Two AA cells lie side by side in a toy's battery bay, and this part joins them in series at one end. Their axes are 15 mm apart and 7.15 mm above the bay's floor. One cell touches with its plus pole. The other presses through a 4.8 mm steel coil spring that is soldered to this part. Each pushes with about 6 N.

A fuse lead, 0.5 mm thick, is also soldered on, midway between the cells and about 2 mm above the floor. Current is 0.15 A in use, and can reach 1 A before a fuse is sure to trip.

The part drops from above into a slot 25 mm wide, whose depth will be made to suit. The lid is 14.8 mm above the floor. The plastic floor is 1.5 mm thick and may be pierced or recessed, but nothing may stand out below it. The part must stay put when cells are pulled out. We need 50,000 a year.

One flat plate can serve both cells, so I stamp it from 0.3 mm brass C260 and nickel plate it, which keeps the contact face clean and takes solder. The plate is 24.8 mm wide for the 25 mm slot and 14.6 high, just under the lid. Both upper corners are bevelled by 1 mm.

The slot supports the plate against the cells' 12 N, but with the lid off nothing stops it from rising. A tag 3 mm wide therefore passes 1 mm down through a recessed part of the floor and is folded 2.2 mm along its underside. With the sheet's thickness it ends 1.3 mm down, inside the 1.5 mm floor. No screw or rivet is needed.

A 1.2 mm hole, 1.9 mm above the floor and midway between the cells, holds the fuse's lead while it is soldered.

The model, in build123d:

```python
"""Bridge contact, drawn lying flat: y is the height above the bay's floor, x = 0 is midway between the cells, and z runs away from them, from the face they touch."""

from math import radians, tan
from build123d import *

DRAFT = 1
PLAY = 0.2
CELL_X = (-24.5, -9.5)
CONTACT_W, CONTACT_H, CONTACT_T, CONTACT_TAG, SOLDER_HOLE, SOLDER_Z = 10, 14.6, 0.3, 3, 1.2, 1.9
TAG_DROP, TAG_FOLD = 1, 2.2  # through the floor, and along its underside
BRIDGE_W = CELL_X[1] - CELL_X[0] + CONTACT_W


def flat(points, plane=Plane.XY, inset=0, r=0):
    """A polygon on a plane, set in and rounded if asked."""
    points = [tuple(p)[:2] for p in points]
    clockwise = sum(a[0] * b[1] - a[1] * b[0] for a, b in zip(points, points[1:] + points[:1])) < 0
    with BuildSketch(plane) as outline:
        Polygon(*(points[::-1] if clockwise else points), align=None)
        if inset:
            offset(amount=-inset, kind=Kind.INTERSECTION)
        if r:
            fillet(outline.vertices(), r)
    return outline.sketch


def rise(points, z0, z1, draft=DRAFT, inset=0, r=0, mode=Mode.ADD):
    """A polygon at z0, extruded up or down to z1 and narrowing by the draft."""
    way = 1 if z1 > z0 else -1
    plane = Plane((0, 0, z0), x_dir=(1, 0, 0), z_dir=(0, 0, way))
    return extrude(flat([(p[0], way * p[1]) for p in map(tuple, points)], plane, inset, r), amount=abs(z1 - z0), taper=draft, mode=mode)


def corners(x0, x1, y0, y1):
    return (x0, y0), (x1, y0), (x1, y1), (x0, y1)


def block(x0, x1, y0, y1, z0, z1, draft=DRAFT, r=0, mode=Mode.ADD):
    return rise(corners(x0, x1, y0, y1), z0, z1, draft, r=r, mode=mode)


def turned(profile, plane=Plane.XY, mode=Mode.ADD):
    """A profile of (radius, height) revolved about the plane's normal."""
    section = Plane(plane.origin, x_dir=plane.x_dir, z_dir=-plane.y_dir)
    return revolve(flat(profile, section), Axis(plane.origin, plane.z_dir), mode=mode)


def bore(x, y, d, z0, z1, draft=0, lead=0, on=Plane.XY):
    """A hole from its mouth at z0 to z1, with a lead-in at the mouth."""
    tip, way = d / 2 - abs(z1 - z0) * tan(radians(draft)), 1 if z1 > z0 else -1
    mouth = [(d / 2 + lead, z0), (d / 2, z0 + way * lead)] if lead else [(d / 2, z0)]
    return turned([(0, z0), *mouth, (tip, z1), (0, z1)], on.shift_origin(on.from_local_coords((x, y))), Mode.SUBTRACT)


def mirrored(points):
    """An outline that is symmetric about x = 0, from its right half."""
    return [*points, *((-x, y) for x, y in points[::-1] if x)]


def contact_outline(width, tag):
    """A plate with a tag that goes through the chassis floor."""
    edge = (width - PLAY) / 2
    return mirrored([(CONTACT_TAG / 2, -tag), (CONTACT_TAG / 2, 0), (edge, 0), (edge, CONTACT_H - 1), (edge - 1, CONTACT_H)])


def contact_blank(width, tag):
    with BuildPart() as blank:
        rise(contact_outline(width, tag), 0, CONTACT_T, 0)
        bore(0, SOLDER_Z, SOLDER_HOLE, CONTACT_T, 0)
    return blank.part


width = BRIDGE_W

with BuildPart() as plate:
    add(contact_blank(width, TAG_DROP))
    block(-CONTACT_TAG / 2, CONTACT_TAG / 2, -TAG_DROP - CONTACT_T, -TAG_DROP, 0, CONTACT_T + TAG_FOLD, 0)
    fillet(plate.edges().filter_by(Axis.X).group_by(Axis.Y)[0].sort_by(Axis.Z)[0], CONTACT_T - 0.01)

result = plate.part
```
